A lever in the base of an automaton draws the doll's head down by pulling on this rod, which runs up inside a leg. A spring in the torso pulls it back. Heights are along the rod, from the centre of the lever's stud.

- The stud has a 3.2 mm cross hole. Under it a link spring, a washer and two M2 nuts reach 21 mm down; 30 mm is free there.
- A stop and a spring collar, both of 2.1 mm bore, go on the rod.
- Guides with 2.3 mm holes lie at 64 and 188.
- At 308 the rod engages a slot in a crank 1.5 mm thick, whose middle lies 3.5 mm beside the rod's axis. A washer of 2.2 mm bore beyond the crank, ending 4.95 mm from that axis, keeps it there.
- The pull is 3 N in work, and never above 7 N.
- 100 a year.

The rod is only ever pulled, so it can be thin: 2 mm mild steel wire runs freely in the guides and takes M2 at its foot.

A right-angled hook at 308 mm enters the crank. It is bent at 2.5 mm radius on the wire's axis, so the bend ends just short of the crank's near face, 2.75 mm out, and the crank bears on straight wire. The hook is 6.5 mm long, which leaves about 1.5 mm beyond the washer for solder. At the worst pull it sees 7 × 3.5/0.785 = 31 MPa, far under the wire's 235 MPa.

The tail goes 23 mm below the stud, 2 mm past the second nut. Both ends are deburred after cutting, because the foot has to find its way through two guides and the stud.

CAD program (CadQuery, mm):

```python
"""Nod rod."""

import math
import cadquery as cq

LEVER_AT = (-68, 33)
LEVER_HOLES = (70, 77)
LEVER_RISE = 3
ROD_D = 2
ROD_BEND = 2.5
ROD_HOOK = 6.5
ROD_TAIL = 23
ROCKER_AT = (20, 345)
NOD_ARM = 15
NOD_DOWN = 4


def polar(r, degrees):
    return r * math.cos(math.radians(degrees)), r * math.sin(math.radians(degrees))


def crank_tip(at, length, bearing):
    return tuple(a + b for a, b in zip(at, polar(length, bearing)))


STUDS = [(LEVER_AT[0] + x, LEVER_AT[1] + LEVER_RISE) for x in LEVER_HOLES]
RODS = {"nod": (STUDS[1], crank_tip(ROCKER_AT, NOD_ARM, 180 + NOD_DOWN))}


def rod_path(name):
    """Up z from the stud, threaded M2 below it, with a hook at the top."""
    length = math.dist(*RODS[name])
    return (
        cq.Workplane("YZ")
        .moveTo(0, -ROD_TAIL)
        .lineTo(0, length - ROD_BEND)
        .tangentArcPoint((ROD_BEND, ROD_BEND))
        .lineTo(ROD_HOOK, length)
    )


path = rod_path("nod")
result = cq.Workplane("XY", origin=(0, 0, -ROD_TAIL)).circle(ROD_D / 2).sweep(path)
```
